This plate carries the steered drive wheel of a small tractor. Positions are from the steering axis. A slewing ring of 280 mm outside diameter bears on its underside, with eight M8 screws on a 256 mm circle, the first at 22.5°; a 212 mm gear hub turns up through the middle. Four M8 posts stand on top at ±160 mm, 50 behind, and ±62 mm, 161 behind. A sensor box has two M5 screws at ±70 mm, 175 ahead. The skirt round it is 382 mm wide inside, from 221 mm ahead to a wall 177 mm behind, with its front corners cut off. Cable looms up to 22 mm thick drop through both rear corners, and thinner leads at ±140 mm, 113 ahead. The ring brings 776 N m of tilting and 2,100 N upward. Volume: 60 a year.

A slewing ring runs only as true as its seat, and this plate is welded all round into a skirt. So I laser-cut it from 12 mm S235, weld it in, and only then tap the holes and bore and face the seat. The seat is 280.16 mm across and 2 mm deep, which centres the ring with 0.16 mm of play.

Ten millimetres of plate are left above the seat for the M8 threads. Tilting puts 4 × 776 / (8 × 0.256) = 1.5 kN on the most loaded screw, which is light for M8.

The 226 mm bore clears the gear hub by 7 mm all round and leaves the outer ring a 27 mm wide land. The rear corners are notched 42 × 42 mm for the looms, with a 15 mm inner radius, and two 30 mm holes pass the nose leads.

CAD program (build123d, mm):

```python
"""Bulkhead. The origin is on the floor under the middle of the nose; y runs to the rear, z up, and the steering axis stands at y = 225."""

import math
from build123d import *

X, Y, Z = Vector(1, 0, 0), Vector(0, 1, 0), Vector(0, 0, 1)
SIDES = (1, -1)  # left, right
ON_BASE = (Align.CENTER, Align.CENTER, Align.MIN)
PLATE = 4
FLOOR = 8
SLAB = 12
TOWER_X, TOWER_Y = 195, 410
NOSE_X, NOSE_Y = 130, 70  # half the front facet; where the corner facets end
SKIRT_Z = 355
STEER_Y = 225
RING_D = 280
RING_PILOT = 2
RING_PLAY = 0.16
OUTER_PCD = 256
BULKHEAD_BORE = 226
POSTS = [(s * x, y) for s in SIDES for x, y in ((160, 275), (62, 386))]
CORNER_DUCT, NOSE_DUCT, NOSE_DUCT_D = (42, 42, 15), (140, 112), 30
BULKHEAD_Z = SKIRT_Z - SLAB
BOX_Y = 50
BOX_EARS = 70


def spot(at, way=Z, x=None):
    """The place at a point whose z axis points that way."""
    return Location(Plane(origin=Vector(at), x_dir=x, z_dir=Vector(way)))


def both_sides(half):
    """A symmetric outline from its left half."""
    return [*half, *((-p[0], *p[1:]) for p in reversed(half))]


def boss(at, way, d, length, mode=Mode.ADD):
    with Locations(spot(at, way)):
        Cylinder(d / 2, length, align=ON_BASE, mode=mode)


def drill(at, way, d, depth):
    boss(at, way, d, depth, Mode.SUBTRACT)


def inside_skirt(back):
    """The left half of the plan inside the skirt, from the nose to y = back, with its corners cut off the bends."""
    along = Vector(TOWER_X - NOSE_X, NOSE_Y).normalized()
    front = Vector(NOSE_X - PLATE * math.tan(math.acos(along.X) / 2), PLATE)
    side = front + along * ((TOWER_X - PLATE - front.X) / along.X)
    points = [front - X * 3, front + along * 3] + ([side - along * 3, side + Y * 3, Vector(side.X, back)] if back > side.Y else [front + along * ((back - PLATE) / along.Y)])
    return [(p.X, p.Y) for p in points]


back = TOWER_Y - FLOOR
with BuildPart() as plate:
    with BuildSketch(Plane.XY.offset(BULKHEAD_Z)):
        Polygon(*both_sides(inside_skirt(back)), align=None)
        with Locations(*[(s * (TOWER_X - PLATE), back) for s in SIDES]):  # cable ways
            RectangleRounded(2 * CORNER_DUCT[0], 2 * CORNER_DUCT[1], CORNER_DUCT[2], mode=Mode.SUBTRACT)
        with Locations(*both_sides([NOSE_DUCT])):
            Circle(NOSE_DUCT_D / 2, mode=Mode.SUBTRACT)
        with Locations(*POSTS):
            Circle(4, mode=Mode.SUBTRACT)
        with Locations(*both_sides([(BOX_EARS, BOX_Y)])):
            Circle(2.5, mode=Mode.SUBTRACT)
        with Locations((0, STEER_Y)):
            Circle(BULKHEAD_BORE / 2, mode=Mode.SUBTRACT)
            with PolarLocations(OUTER_PCD / 2, 8, 22.5):
                Circle(4, mode=Mode.SUBTRACT)
    extrude(amount=SLAB)
    drill((0, STEER_Y, BULKHEAD_Z), Z, RING_D + RING_PLAY, RING_PILOT)  # pilot for the slewing ring

result = plate.part
```
